- A finger lever on a wearable sensor swings on this part, through 48°, thousands of times a week.
- It is fixed in an acrylic bracket 5 mm thick, in a 4.6 mm hole with a 0.3 mm countersink.
- The lever is 3 mm thick with a 5.0 mm bore. Its near face must stand 0.5 mm off the bracket, and it must turn freely yet not wobble.
- An M3 screw, 10 mm long, and a washer 10 mm wide and 1 mm thick keep the lever on. Tightening the screw must neither clamp the lever nor load the acrylic.
- Worst load: 135 N across the axis, at the lever's mid-plane.
- Staff remove the screw for repairs.
- Quantity: 7,500 a year.

The screw has to tighten against something that is neither lever nor acrylic, so the part is a tapped metal sleeve, and the washer clamps on its end. Free-cutting brass turns cleanly from bar, runs well against plastic and takes repeated use of the thread.

From the bracket outward:

- A knurled shank, 4.62 mm before knurling and 4.8 mm long, is set in the acrylic with heat.
- A collar, 7 x 0.5 mm, stops it at the face and spaces the lever.
- A journal of 4.92 mm gives 0.08 mm of play in the bore. It is 3.4 mm long, so the 3 mm lever has 0.4 mm of end play.

The M3 thread runs right through, 8.7 mm. With the lever at the far end of its play, 135 N acts 2.4 mm from the bracket: 324 N mm on the shank's ring section, about 41 MPa, which is low for brass. Both ends have 0.3 mm chamfers.

CAD program (build123d, mm):

```python
"""Pivot sleeve."""

from build123d import *

BRACKET_T = 5
LEVER_T = 3  # the finger lever that swings on the sleeve
PIVOT_THREAD = 3
SLEEVE_D, END_PLAY = 4.92, 0.4
SEAT_D = 4.6  # in the bracket
SHANK_D, SHANK_L = SEAT_D + 0.02, BRACKET_T - 0.2  # before the knurl is raised on it
COLLAR_D, COLLAR_T, SLEEVE_CHAMFER = 7, 0.5, 0.3
SLEEVE_L = COLLAR_T + LEVER_T + END_PLAY
UP = (Align.CENTER, Align.CENTER, Align.MIN)
DOWN = (Align.CENTER, Align.CENTER, Align.MAX)


def drill(points, diameter, depth):
    with Locations(*points):
        Cylinder(diameter / 2, depth, align=UP, mode=Mode.SUBTRACT)


with BuildPart() as sleeve:
    Cylinder(COLLAR_D / 2, COLLAR_T, align=UP)
    Cylinder(SLEEVE_D / 2, SLEEVE_L, align=UP)
    Cylinder(SHANK_D / 2, SHANK_L, align=DOWN)
    rims = sleeve.edges().filter_by(GeomType.CIRCLE).sort_by(Axis.Z)
    chamfer([rims[0], rims[-1]], SLEEVE_CHAMFER)
    drill([(0, 0, -SHANK_L)], PIVOT_THREAD, SHANK_L + SLEEVE_L)

result = sleeve.part
```
